- Centres a skate wheel on its bolt and holds it off the leg.
- Datum: the flat face on the leg that the M6 bolt screws into.
- The wheel is 24 mm wide and its near face must stand 4 mm from the datum.
- It has a ball bearing flush in each end: 8 mm bore, 7 mm wide, inner ring 12.5 mm across. A loose spacer fills the 10 mm between the inner rings.
- A washer under the bolt's head bears on the outer bearing.
- The bolt must clamp the inner rings, and nothing still may touch what turns.
- Load: up to 110 N across the wheel, at mid-width.
- Six a year. Dusty indoor floors.

An M6 bolt in an 8 mm bearing bore has 2 mm of slack, so the sleeve fills it. It is 7.97 mm outside, a sliding fit in both bearings, with a 6.2 mm bore for the bolt.

A flange 4 mm thick sets the wheel's distance from the leg. At 11 mm across, it bears on the inner ring alone, which is 12.5 mm.

The sleeve runs 23.2 mm into the 24 mm wheel. Stopping 0.8 mm short matters: a full-length sleeve could take the washer's load and leave the inner rings loose. This way the clamping passes through washer, ring, spacer, ring and flange into the leg.

The wall is only 0.9 mm, so it is turned in stainless steel, which also needs no coating on a bearing fit.

CAD program (build123d, mm):

```python
"""Wheel sleeve. Short of the outer bearing's face, so that the bolt clamps the inner rings."""

from build123d import *

CLEAR = {2: 2.2, 2.5: 2.7, 3: 3.4, 4: 4.2, 5: 5.3, 6: 6.2}
LEAD_IN = 0.3
SKATE_BORE = 8
WHEEL_WIDE = 24
WHEEL_STAND = 4
SLEEVE = SKATE_BORE - 0.03
SLEEVE_FLANGE = 11
SLEEVE_LONG = WHEEL_WIDE - 0.8


def spun(profile):
    """A solid about z from (radius, z) corners."""
    with BuildPart() as solid:
        with BuildSketch(Plane.XZ):
            with BuildLine():
                Polyline(*profile, close=True)
            make_face()
        revolve(axis=Axis.Z)
    return solid.part


steps = [(SLEEVE_FLANGE, WHEEL_STAND), (SLEEVE, SLEEVE_LONG)]
bore = CLEAR[6]
lead = LEAD_IN

profile, z = [], 0
for d, length in steps:
    profile += [(d / 2, z), (d / 2, z + length)]
    z += length
first, last = steps[0][0] / 2, steps[-1][0] / 2

result = spun([(bore / 2, 0), (first - LEAD_IN, 0), (first, LEAD_IN), *profile[1:-1], (last, z - lead), (last - lead, z), (bore / 2, z)])
```
